A corrugated conduit, 16.4 mm outside, brings air and signals to a robot's gripper. Its end needs a firm point on the tool, tied with a cable tie.

You have a flat face with two M3 threads, 8 mm apart. Take the point midway between them as origin, with y along the line of the screws, z off the face, and x square to both. The conduit's axis must pass through x = 1.3, y = -8, z = 22. It runs parallel to the y-z plane and leans 50 degrees from z toward negative y. Support it from the positive x side.

Allow half a kilogram of conduit and lines at 3 g, so 15 N in any direction. The conduit flexes constantly as the wrist moves and must not creep along its support. Indoors and in plain view. 1,500 a year.

One flat blank with one bend does this, so it is laser-cut from 2.5 mm S355 steel, tumbled to take the burrs off, and painted.

The foot is 18 mm wide and has two 3.4 mm holes. The upright stands 9.5 mm from the screw line, which puts the conduit's side against it: 1.3 + 8.2 = 9.5. The bend's inner radius equals the sheet's thickness.

Above the bend the upright runs into a finger, 10 mm wide, that leans 50 degrees and so lies along the conduit. The finger goes 8 mm past the tie and ends in a crossbar 13 mm wide, so the tie cannot slip off.

Pushed square to the sheet, 15 N acts 19.5 mm above the foot. On an 18 x 2.5 mm section that gives 15 × 19.5 ÷ 18.75 = 16 MPa, low enough for constant flexing.

The model, in OpenSCAD:

```openscad
// Conduit holder. x starts at the foot's free edge, so the screws stand at x = 4 and the brief's x is 4 less; y and z are the brief's.

$fn = 96;

clearance = 3.4;  // M3
t = 2.5;
width = 18;
root = 0;
inside = 13.5;
length = 16;
holes = [4, 4];
tie = [22, -8];
lean = 50;
finger = [10, 16, 8];  // width, length behind and past the tie
eps = 0.01;

function arc(centre, r, from, to, steps = $fn / 4) =
    [for (i = [0 : steps])
        let (a = from + (to - from) * i / steps)
        centre + r * [cos(a), sin(a)]];

module strip_holes() {
    for (s = [1, -1])
        translate([holes[0], s * holes[1], -eps])
            cylinder(d = clearance, h = t + 2 * eps);
}

// Its foot lies on z = 0 and its prong rises along z at x = inside.
module bent_strip() {
    bend = [inside - t, 2 * t];
    difference() {
        rotate([90, 0, 0])
            linear_extrude(width, center = true)
                polygon(concat(
                    [[root, 0]],
                    arc(bend, 2 * t, -90, 0),
                    [[inside + t, length], [inside, length]],
                    arc(bend, t, 0, -90),
                    [[root, t]]
                ));
        strip_holes();
    }
}

// The slanted finger to which the conduit is tied; x is the height above the face under the foot.
module holder_finger() {
    behind = finger[1];
    past = finger[2];
    translate(tie) rotate(-lean) {
        translate([-behind, -finger[0] / 2])
            square([behind + past, finger[0]]);
        hull()
            for (s = [1, -1])
                translate([past, s * (finger[0] - 1) / 2])
                    circle(d = 4);
    }
}

union() {
    bent_strip();
    translate([inside + t, 0, 0])
        rotate([0, -90, 0])
            linear_extrude(t)
                holder_finger();
}
```
